One screw clamps a swivelling hose connection to an air cylinder and also leads the air through itself into the cylinder. 10,000 a year.

Heights count from the block's top face, up positive:
- port tapped M3 x 0.5 down to -3.25 mm; the piston rod crosses below, its top at -3.0 mm, and must never be touched;
- washer 0.5 mm, connection 2 mm, washer 0.5 mm, stacked on the face. The washers are 4.8 mm across, with rubber that closes in to 2.7 mm, and should keep the stack on the screw before fitting;
- the connection has a 3.1 mm eye, a round seat 5 mm across for the upper washer, and its air hole at +1.5 mm;
- tightening torque 0.25 N m, from above, with a plain driver;
- nothing above +7 mm;
- air flow up to 4,800 mm³/s at 0.2 to 0.7 MPa; damp wiping.

Under the head the screw is 5.5 mm long. It ends 2.5 mm inside the port, which leaves 0.5 mm above the rod and about four turns of M3.

The shank is 2.6 mm across through the upper washer and the connection, so air can run round it inside the 3.1 mm eye. The thread starts at the lower washer, whose 2.7 mm rubber grips it and keeps the stack on.

Air enters by a 0.6 mm cross hole level with the connection's air hole, through one wall only to save section, and leaves down a 0.8 mm axial hole. At full flow that is 4,800 / 0.28 = 17 m/s.

The head is 4.8 mm across and 1.8 mm high, with a slot 0.8 mm deep, and ends at +4.8 mm.

It is turned from brass, with slot and cross hole milled, then nickel plated. The torque pulls about 420 N over a thread core of 4.0 mm², or 105 MPa plus some twist, against a yield of about 310.

CAD program (build123d, mm):

```python
"""Banjo screw. Origin under the head; the shank points to +x."""

import math
from build123d import *

EDGE = 0.1  # broken edges
DRILL_POINT = 118
PORT_D = 3
BANJO_EYE_H = 2  # between its two sealing faces, which the screw clamps
WASHER_T = 0.5
HEAD_D, HEAD_H = 4.8, 1.8
SLOT_W, SLOT_DEPTH = 0.6, 0.8
SCREW_L = 5.5  # ends 0.5 short of the rod; tightened to 0.25 N m
SCREW_SHANK_D, SCREW_SHANK_L = 2.6, WASHER_T + BANJO_EYE_H  # leaves a ring space for the air in the eye
SCREW_CHAMFER = 0.35
SCREW_HOLE_D, SCREW_HOLE_DEPTH, SCREW_CROSS_D = 0.8, 4.4, 0.6  # the cross hole goes through one wall only
SCREW_CROSS_AT = WASHER_T + BANJO_EYE_H / 2  # level with the connection's air hole


def point_length(d):
    """Length of a twist drill's point."""
    return d / 2 / math.tan(math.radians(DRILL_POINT / 2))


def section(outline):
    """The half section between an outline and the axis."""
    with BuildSketch(mode=Mode.PRIVATE) as half:
        with BuildLine():
            Polyline((outline[0][0], 0), *outline, *([(outline[-1][0], 0)] if outline[-1][1] else []), close=True)
        make_face()
    return half.sketch


head, thread, shank = HEAD_D / 2, PORT_D / 2, SCREW_SHANK_D / 2
with BuildPart() as screw:
    revolve(section([
        (-HEAD_H, head - EDGE), (EDGE - HEAD_H, head), (0, head), (0, shank),
        (SCREW_SHANK_L, shank), (SCREW_SHANK_L, thread),
        (SCREW_L - SCREW_CHAMFER, thread), (SCREW_L, thread - SCREW_CHAMFER),
    ]), Axis.X)
    # Axial hole and cross hole
    hole_end = SCREW_L - SCREW_HOLE_DEPTH
    revolve(section([
        (SCREW_L, SCREW_HOLE_D / 2), (hole_end, SCREW_HOLE_D / 2), (hole_end - point_length(SCREW_HOLE_D), 0),
    ]), Axis.X, mode=Mode.SUBTRACT)
    with BuildSketch():
        with Locations((SCREW_CROSS_AT, 0)):
            Circle(SCREW_CROSS_D / 2)
    extrude(amount=shank, mode=Mode.SUBTRACT)
    # Driver slot
    with BuildSketch(Plane.YZ.offset(-HEAD_H)):
        Rectangle(2 * HEAD_D, SLOT_W)
    extrude(amount=SLOT_DEPTH, mode=Mode.SUBTRACT)

result = screw.part
```
